This is the main wall of a small vacuum chamber; 60 are needed a year. Take the datum on its axis, where the top, bottom and front ports cross it.

- Gate valve end: a flange with a 107.2 mm socket. The socket's step, with a 104 mm hole, lies 90.5 mm from the datum and the flange's back at 80 mm.
- Other end: a disc, 104.3 mm across and 8 mm thick, outer face at 96 mm.
- Port tubes, square to the axis: 76.2 mm on top, 63.5 below, 38.1 in front, and 25.4 in front but 70 mm towards the disc.

Keep 90 mm clear along the axis. Outside air presses with 1 bar. At the wall, the bottom port brings 47 Nm, the 25.4 mm port 16 Nm and the disc 108 Nm. The inside must stay clean at 1e-8 mbar and bake at 150 °C.

The port levers set the wall, since 1 bar gives only 0.1 × 54 / 3 = 1.8 MPa. I take 108 x 3 tube in 304L, which welds well and bakes bare. I estimate 80 MPa beside a port, to be tested, against 102 allowed.

The tube is sawn to leave 186.5 mm after facing. Stock of this size can be 0.8 mm out, so both ends are machined to fit. One gets a 107 mm spigot, 11 mm long, so that it lands on the flange's step while its shoulder stays 0.5 mm clear of the flange's back. The other is bored to 104.5 mm, 8 mm deep. The disc then rests on a 1.25 mm ledge, flush with the end, and outside air presses it home.

The four openings are milled along their ports' axes, 0.35 mm over each tube: enough to enter, and narrow enough for a weld to bridge. The 102 mm bore stays clear throughout.

The model, in build123d:

```python
"""Body tube. Along x, with its origin where the ports' axes cross."""

from collections import namedtuple
from build123d import *

MAIN_FACE = 100  # CF100, to the gate valve
BODY_END = 96  # outer face of the end plate
KF_X = 70
Tube = namedtuple("Tube", "od bore")
BODY = Tube(108, 102)  # 108 x 3, to bear the ports' levers
TOP_TUBE = Tube(76.2, 72.9)  # 3 x 0.065 inch
BOTTOM_TUBE = Tube(63.5, 60.2)  # 2.5 x 0.065 inch
SMALL_TUBE = Tube(38.1, 34.8)  # 1.5 x 0.065 inch
BODY_SPIGOT = Tube(107, BODY.bore)  # the body's turned end in the CF100
PLATE_SEAT = 104.5  # bored in its other end
OPENING_FIT = 0.35  # in the body's openings, where the welding jig holds the ports and the weld bridges it
EDGE = 0.5  # chamfer on rims and mouths
CF = namedtuple("CF", "od thick holes hole bolt_circle recess knife bore seat tube")
CF100 = CF(152, 20, 16, 8.4, 130.3, 120.6, 115.3, 104, 9.5, BODY_SPIGOT)
KF_NECK = Tube(25.4, 22.1)  # as 1 x 0.065 inch tube
PLATE_THICK = 8
BODY_START = CF100.seat - MAIN_FACE
SPIGOT_LENGTH = CF100.thick - CF100.seat + EDGE  # its shoulder stays clear of the flange
TOP = Rot(0, 0, 0)
BOTTOM = Rot(180, 0, 0)
FRONT = Rot(90, 0, 0)
VENT = Pos(KF_X, 0, 0) * FRONT

r, bore, spigot, seat = BODY.od / 2, BODY.bore / 2, BODY_SPIGOT.od / 2, PLATE_SEAT / 2
shoulder, step = BODY_START + SPIGOT_LENGTH, BODY_END - PLATE_THICK
with BuildPart() as body:
    with BuildSketch():
        Polygon((BODY_START, bore), (step, bore), (step, seat), (BODY_END - EDGE, seat), (BODY_END, seat + EDGE),
                (BODY_END, r - EDGE), (BODY_END - EDGE, r), (shoulder, r), (shoulder, spigot), (BODY_START, spigot), align=None)
    revolve(axis=Axis.X)
    for port, tube in ((TOP, TOP_TUBE), (BOTTOM, BOTTOM_TUBE), (FRONT, SMALL_TUBE), (VENT, KF_NECK)):
        with BuildSketch(Plane(port)):
            Circle((tube.od + OPENING_FIT) / 2)
        extrude(amount=BODY.od, mode=Mode.SUBTRACT)

result = body.part
```
